Close the outer side of a floor robot's wheel gearbox.
- Datum: the wheel axle, on the plane where cover and case meet. Positions are forward / up, in mm.
- Gears: axle gear at 0 / 0, tip radius 14.8; second at 17.6 / 3.9, radius 13.6; first at 34.0 / 7.5, radius 12.4. The axle gear and the second gear's small pinion stand 2.1 out of the case; the first gear ends 2.1 inside it.
- The motor's pinion is at 48.6 / 10.7.
- The motor's screws are at 46.8 / 19.0 and 50.5 / 2.4. The inside of the case's rim runs 0.6 off the gears' tips, 4.4 from the pinion's centre and 3.1 from the screws'; the rim is 1.2 wide.
- The axle's end, 3.4 across, reaches 3.7 out and needs support: 15 N running, 50 N stalled, 90 rpm.
- The 2 mm pins of the second and first gears reach 4.4 out and must be held.
- The axle gear has a gate mark on its face, 5 from its centre.
- 2.2 mm screws at -6.0 / -17.7, 9.5 / 19.5 and 36.0 / 22.3.
- Room outward: 5.3. Dust and hair outside.
- 100,000 a year.

This cover is also a bearing plate, so its holes must stay true to the case. PC-ABS is tough and shrinks less, but the axle's bearing needs acetal, so the whole cover is acetal. The outline follows the gears.

The roof is 1.4 mm thick over a room 2.4 deep, which clears the tallest gears by 0.3. A shallow round relief over the axle gear takes its gate mark.

The axle's end turns in a blind 3.5 mm hole in a small boss. About 1.2 mm of its full diameter bears there: 50 / (3.4 × 1.2) = 12 MPa in a stall and under 4 in normal running. This short bearing is the cover's weak spot. The axle rubs at π × 3.4 × 90 / 60 = 16 mm/s, which makes 3.7 MPa × 0.016 m/s = 0.06 MPa·m/s in normal running. Dry PC or ABS stands about 0.02, so in PC-ABS the hole would wear oval. Acetal stands about 0.1. The mould allows for its 2% shrinkage, and the hole is greased at assembly with a synthetic grease that is safe on the PC-ABS case.

The pins reach past the roof, so two posts stand outside it with blind 2.05 mm holes. They shut the pins in and keep dust out, and end 5.05 mm from the joint, inside the room. The first gear sits deep in the case; a column reaches down to it and leaves a gap of 0.1 mm. The screws clamp ears 1.7 mm thick.

Two more ways in for dust are closed. The recess for the screw head at 36.0 / 22.3 reaches 0.2 mm into the gear room's outline and would open a window about 1.7 × 0.7 mm beside the head. So a wall 1.2 mm thick stands round it inside the room, from the joint to the roof; the first gear ends 2.1 mm inside the case and stays clear. A through hole for the axle would be open to the outside. So it ends 4.1 mm from the joint, 0.4 past the axle's end, under a cap 0.8 mm thick, which at 4.9 mm is still inside the 5.3 allowed.

The part in FreeCAD (millimetres):

```python
"""Right arm cover, built as the left one and then mirrored.

It stands at its place in the robot, whose middle on the floor is the origin: forward is -y, up is z, and outward is -x.
The wheel axle is at y 2.5, z 32.5; cover and case meet at x -122.5.
"""

import math
import FreeCAD as App
import Part
from FreeCAD import Vector

DRAFT = 0.6  # degrees, on ribs, bores and hidden walls
SMALL = 2.2  # thread-forming screws, 6.5 long
BOSS = {SMALL: 4.6}
CLEAR = {SMALL: 2.5}
LAND = 2.9  # the length of a moulded seat or journal that has no draft
SHIFT = 0.3
PINION = (0.5, 12, 3)
FIRST_WHEEL, FIRST_PINION = (0.5, 48, 2.5), (0.6, 12, 3.7)
SECOND_WHEEL, SECOND_PINION = (0.6, 44, 2.8), (0.6, 12, 4.55)
AXLE_WHEEL = (0.6, 48, 4)
CASE_WALL = 1.4
CASE_SPLIT = 10.2
CASE_DEPTH = 14
GEAR_DEPTH = {"first": 1.9}
GEAR_PIN, GEAR_PIN_L, PIN_FLOOR = 2, 14, 0.6  # the pins are shut in between two blind holes
AXLE_GATE = 5  # from the middle of the axle gear
PIN_END = PIN_FLOOR + GEAR_PIN_L + 0.05


def polar(r, angle, about=(0, 0)):
    return about[0] + r * math.cos(math.radians(angle)), about[1] + r * math.sin(math.radians(angle))


def bearing_of(a, b):
    return math.degrees(math.atan2(b[1] - a[1], b[0] - a[0]))


def mesh(gear, other):
    """Centre distance of two gears."""
    return gear[0] * (gear[1] + other[1]) / 2


def tip(wheel):
    return wheel[0] * (wheel[1] / 2 + 1 - SHIFT)


TYRE_R = 32.5
AXLE = (2.5, TYRE_R)
ARM_X, TRAIN = 112.3, 167.6  # the motor's face; the slope of the gear train
WHEEL_SECOND = polar(mesh(AXLE_WHEEL, SECOND_PINION), TRAIN, AXLE)
WHEEL_FIRST = polar(mesh(SECOND_WHEEL, FIRST_PINION), TRAIN, WHEEL_SECOND)
WHEEL_MOTOR = polar(mesh(FIRST_WHEEL, PINION), TRAIN, WHEEL_FIRST)
ARM_SCREWS = [(8.5, 14.8), (-7, 52), (-33.5, 54.8)]
AXLE_END_D = 3.4
AXLE_HOLE_END, AXLE_CAP = 14.3, 0.8  # the depth at which the axle's blind hole ends; the cap over it
HEAD_WALL = 1.2  # between a screw head's recess and the gear room
ACROSS = App.Rotation(Vector(1, 1, 1), 120)  # turns x, y, z to y, z, x


def disc(at, d, start, end, taper=DRAFT):
    """A round solid from start to end, which narrows on the way by taper."""
    height = abs(end - start)
    base, way = Vector(at[0], at[1], start), Vector(0, 0, math.copysign(1, end - start))
    if not taper:
        return Part.makeCylinder(d / 2, height, base, way)
    return Part.makeCone(d / 2, d / 2 - height * math.tan(math.radians(taper)), height, base, way)


def discs(points, d, start, end, taper=DRAFT):
    return [disc(p, d, start, end, taper) for p in points]


def link(a, b, wide, start, end, taper=DRAFT):
    """A straight band from a to b, with square ends."""
    along = Vector(b[0] - a[0], b[1] - a[1], 0)
    side = Vector(-along.y, along.x, 0)
    side.normalize()
    low, high = Vector(a[0], a[1], start), Vector(a[0], a[1], end)
    half = wide / 2
    end_half = half - abs(end - start) * math.tan(math.radians(taper))
    corners = [low - side * half, low + side * half, high + side * end_half, high - side * end_half]
    return Part.Face(Part.makePolygon(corners + corners[:1])).extrude(along)


def pad(body, solids):
    return body.multiFuse(solids).removeSplitter()


def pocket(body, solids):
    for solid in solids:
        body = body.cut(solid)
    return body


def motor_screws(motor, gear, half):
    return [polar(half, bearing_of(gear, motor) + a, motor) for a in (90, -90)]


def gear_room(wheels, motor, screws, start, end, taper=DRAFT, more=0):
    """The room round a train's wheels, its motor pinion and the motor's screw heads."""
    room = discs(screws, 6.2 + 2 * more, start, end, taper)
    room.append(link(*screws, 6.2 + 2 * more, start, end, taper))
    room.append(disc(motor[0], 2 * (motor[1] + more), start, end, taper))
    for at, wheel in wheels:
        round_wheel = disc(at, 2 * (tip(wheel) + 0.6 + more), start, end, taper)
        # the seam points along the train, so that it doesn't split the outer wall
        room.append(round_wheel.rotated(Vector(at[0], at[1], 0), Vector(0, 0, 1), bearing_of(at, motor[0])))
    room += [link(s, wheels[-1][0], 6 + 2 * more, start, end, taper) for s in screws]
    return room[0].multiFuse(room[1:]).removeSplitter()


ARM_WHEELS = [(AXLE, AXLE_WHEEL), (WHEEL_SECOND, SECOND_WHEEL), (WHEEL_FIRST, FIRST_WHEEL)]
WHEEL_MOTOR_SCREWS = motor_screws(WHEEL_MOTOR, WHEEL_FIRST, 8.5)
ARM_FACE = App.Placement(Vector(-ARM_X, 0, 0), ACROSS)  # of the right arm


def arm_room(start, end, taper=DRAFT, more=0):
    return gear_room(ARM_WHEELS, (WHEEL_MOTOR, 4.4), WHEEL_MOTOR_SCREWS, start, end, taper, more)


def make_left_arm_cover():
    """The left cover, flat on the motor's face: y and z of the robot are x and y here, and the depth is z."""
    cover = arm_room(CASE_SPLIT, CASE_DEPTH, more=CASE_WALL - 0.1)
    cover = pocket(cover, discs(ARM_SCREWS, BOSS[SMALL] - 0.2, CASE_SPLIT + 1.7, CASE_DEPTH + 1, -DRAFT))
    cover = pad(cover, discs(ARM_SCREWS, BOSS[SMALL], CASE_SPLIT, CASE_SPLIT + 1.7, 0))
    room_end = CASE_DEPTH - CASE_WALL
    head_wall = disc(ARM_SCREWS[2], BOSS[SMALL] - 0.2 + 2 * HEAD_WALL, CASE_SPLIT, room_end, 0)  # this recess would open into the room
    cover = pocket(cover, [arm_room(CASE_SPLIT, room_end, 0).cut(head_wall)])
    cover = pocket(cover, [disc(AXLE, 2 * AXLE_GATE + 3, CASE_SPLIT, room_end + 0.3, 0)])  # the axle gear's gate runs in this relief
    cover = pad(cover, [disc(WHEEL_FIRST, 4.6, CASE_DEPTH - 1, GEAR_DEPTH["first"] + FIRST_WHEEL[2] + FIRST_PINION[2] + 0.1)])
    cover = pad(cover, [disc(at, d, CASE_DEPTH - 1, room_end - 0.15, 0) for at, d in ((AXLE, 7), (WHEEL_SECOND, 4.6))])
    cover = pad(cover, discs([WHEEL_FIRST, WHEEL_SECOND], 4.4, CASE_DEPTH - 0.5, PIN_END + PIN_FLOOR, 0))
    cover = pocket(cover, discs([WHEEL_FIRST, WHEEL_SECOND], GEAR_PIN + 0.05, PIN_END - LAND, PIN_END, 0))
    cover = pocket(cover, [disc(WHEEL_FIRST, GEAR_PIN + 0.05, PIN_END - LAND, 7, -DRAFT)])
    cover = pad(cover, [disc(AXLE, AXLE_END_D + 2.6, CASE_DEPTH - 0.5, AXLE_HOLE_END + AXLE_CAP)])
    cover = pocket(cover, [disc(AXLE, AXLE_END_D + 0.1, 7, AXLE_HOLE_END, 0)])  # the axle runs in the cover's acetal, greased
    cover = pocket(cover, discs(ARM_SCREWS, CLEAR[SMALL], 7, CASE_DEPTH, 0))
    return cover.removeSplitter()


part = make_left_arm_cover()

other = part.mirror(Vector(0, 0, 0), Vector(0, 0, 1))

result = other.transformed(ARM_FACE.toMatrix())
Part.show(result)
```
